- A recess in a cart's flank for the handle that frees a brake by hand. It also keeps fingers off the turning wheel.
- Datum: the handle's axis, which points outward.
- Handle: M16 barrel through the recess's back wall, with a 20 mm flange. Its T-bar, 36 long and 10 thick, stands 21 mm (to its centre) in front of that wall, pulls out 10 mm and turns a quarter turn.
- Side panel: a window 52 long and 48 high, centred on the axis. The panel's inner face lies 40.5 mm in front of the recess's back wall. The closed recess must lie wholly behind the panel.
- A steel frame wall stands 30.5 mm behind the axis, square to the panel; the part can be welded to it.
- Wheel: 160 mm diameter, centre 119.5 mm ahead of the axis and 69 below. It can rise 8.5 mm from there on its suspension, and moves 2 mm forward as it does.
- Pull about 30 N, more from an impatient hand.
- 400 a year, two per cart.

When pulled, the T-bar's outer side stands 21 + 5 + 10 = 36 mm from the back wall. A depth of 40 mm keeps it behind the panel in every position.

The pocket is folded from 1.5 mm DC01 steel: a back, a top, a bottom and a front wall. The frame wall closes the fourth side, which saves a bend and gives a long edge for welding. Outside it is 58 high and 62 long, so it surrounds the window on all sides and leaves no gap wide enough for a finger. Its nearest corner lies about 18 mm from the tyre, and 17 mm when the wheel is fully up.

Inside, 55 mm of height leaves 9.5 mm beyond each end of the T-bar when it stands upright. The folded walls stop 4 mm short of the corners where they meet, so that the sheet can be bent. A 16.2 mm hole takes the handle's barrel.

CAD program (build123d, mm):

```python
"""Release pocket. Holds a brake's release handle behind the side panel, and keeps fingers from the wheel. The frame wall is its fourth wall.
The origin is where the handle's axis meets the back wall's face inside the pocket; z points outward, y to the cart's rear, and x is vertical."""

from math import cos, radians, sin
from build123d import *

SLIM = 1.5
BAY = 150
WHEEL_D = 160
AXLE_Z = WHEEL_D / 2
LEVER_ANGLE = 30
LEVER_R = 138
PULL_AT = (LEVER_R * cos(radians(LEVER_ANGLE)), AXLE_Z + LEVER_R * sin(radians(LEVER_ANGLE)))
PULL_THREAD = 16
PULL_POCKET = (58, 62, 40)
PULL_RELIEF = 4
THROUGH = 600


def across(y):
    """The upright plane at y, sketched in x and z; it faces the front."""
    return Plane.XZ.offset(-y)


def discs(plane, points, d):
    with BuildSketch(plane) as sketch:
        with Locations(*points):
            Circle(d / 2)
    return sketch.sketch


def outline(plane, corners):
    """A polygon; a third number rounds that corner."""
    with BuildSketch(plane) as sketch:
        Polygon(*[c[:2] for c in corners], align=None)
        for corner in corners:
            if len(corner) > 2:
                fillet(sketch.vertices().sort_by_distance(corner[:2])[0], corner[2])
    return sketch.sketch


def bent(plane, points, t, r=None):
    """Section of a bent sheet: one face runs through the points, the metal lies to their left; r, or a point's third number, is the inner radius."""
    line, radii = [Vector(p[:2]) for p in points], [p[2] if len(p) > 2 else r or t for p in points]
    left = [Vector(a.Y - b.Y, b.X - a.X).normalized() for a, b in zip(line, line[1:])]
    near, far = [points[0]], [tuple(line[0] + left[0] * t)[:2]]
    for p, inner, a, b in zip(line[1:], radii[1:], left, left[1:]):
        q, outer = p + (a + b) * (t / (1 + a.dot(b))), a.cross(b).Z > 0
        near.append((p.X, p.Y, inner + t * outer))
        far.append((q.X, q.Y, inner + t * (not outer)))
    return outline(plane, [*near, points[-1], tuple(line[-1] + left[-1] * t)[:2], *far[::-1]])


def cut(sketch, reach=THROUGH):
    extrude(sketch, amount=reach, both=True, mode=Mode.SUBTRACT)


ORIGIN = [(0, 0)]

(high, long, deep), rear = PULL_POCKET, BAY - PULL_AT[0]
with BuildPart() as part:
    extrude(bent(across(rear), [(-high / 2, deep), (-high / 2, -SLIM), (high / 2, -SLIM), (high / 2, deep)], SLIM), amount=long - PULL_RELIEF)
    extrude(bent(Plane.YZ, [(rear - long, deep), (rear - long, -SLIM), (0, -SLIM)], SLIM), amount=high / 2 - PULL_RELIEF, both=True)
    cut(discs(Plane.XY, ORIGIN, PULL_THREAD + 0.2))

result = part.part
```
